The main breaker of a battery vehicle is a rocker switch that snaps into a panel. Its body is 36 x 26, its bezel 40 x 30, and its wings are made to grip a panel 2 mm thick.

The vehicle's shell is 1.5 mm steel, too thin for the wings. At the switch it is flat and has an opening of 50 x 30, with four holes at 34 and 20 from the centre for M3 screws, which have nuts behind the shell. Design what goes between switch and shell. It must cover the opening and, once unscrewed, let the switch come out with its leads on.

A thumb presses the rocker, nothing more. The part is seen, so its finish should match the dark panels on the vehicle. One each, 300 a year.

The wings set the thickness, so this is a 2 mm plate. I take 5052-H32 aluminium, laser cut, tumbled to take off the burr, and powder coated dark.

The cut-out is 36.4 x 26.4, 0.2 of play a side in bare metal. The powder coat, 0.06 to 0.1 thick, also covers its edges and leaves 0.1 to 0.14 a side, which the 40 x 30 bezel hides. A cut-out of 36.2 x 26.2 would keep 0.04 at most once coated, which the laser's tolerance can use up, so the switch might not go in. The shell's opening is larger, so the wings can spread behind the plate without touching the shell.

Outside the plate measures 80 x 52 with R3 corners. It overlaps the 50 x 30 opening by 15 at the ends and 11 above and below, which leaves room for four M3 screws in 3.4 mm holes, 6 from each edge. Their heads stay clear of the bezel.

With the four screws out, plate and switch come away together and the leads follow through the opening.

CAD program (CadQuery, mm):

```python
"""Switch plate."""

import cadquery as cq

SHEET = 2
CLEAR = {3: 3.4, 4: 4.5, 5: 5.5, 6: 6.6, 8: 9, 10: 11}
SIDES = (1, -1)


def both_ways(*points):
    """Each point with its mirror images in x and y."""
    return list(dict.fromkeys((sx * x, sy * y) for x, y in points for sx in SIDES for sy in SIDES))


SWITCH_PLATE = (80, 52)
SWITCH_SCREWS, SWITCH_BODY = both_ways((34, 20)), (36, 26, 32)


def flat_plate(w, l, r, t, *hole_sets):
    """A cut plate with sets of (diameter, points)."""
    plate = cq.Workplane("XY").box(w, l, t, centered=(True, True, False)).edges("|Z").fillet(r)
    for d, points in hole_sets:
        plate = plate.faces(">Z").workplane(origin=(0, 0, 0)).pushPoints(points).hole(d)
    return plate


plate = (
    flat_plate(*SWITCH_PLATE, 3, SHEET, (CLEAR[3], SWITCH_SCREWS))
    .faces(">Z")
    .workplane(origin=(0, 0, 0))
    .rect(SWITCH_BODY[0] + 0.4, SWITCH_BODY[1] + 0.4)  # the powder coat takes up to 0.1 a side
    .cutThruAll()
)

result = plate
```
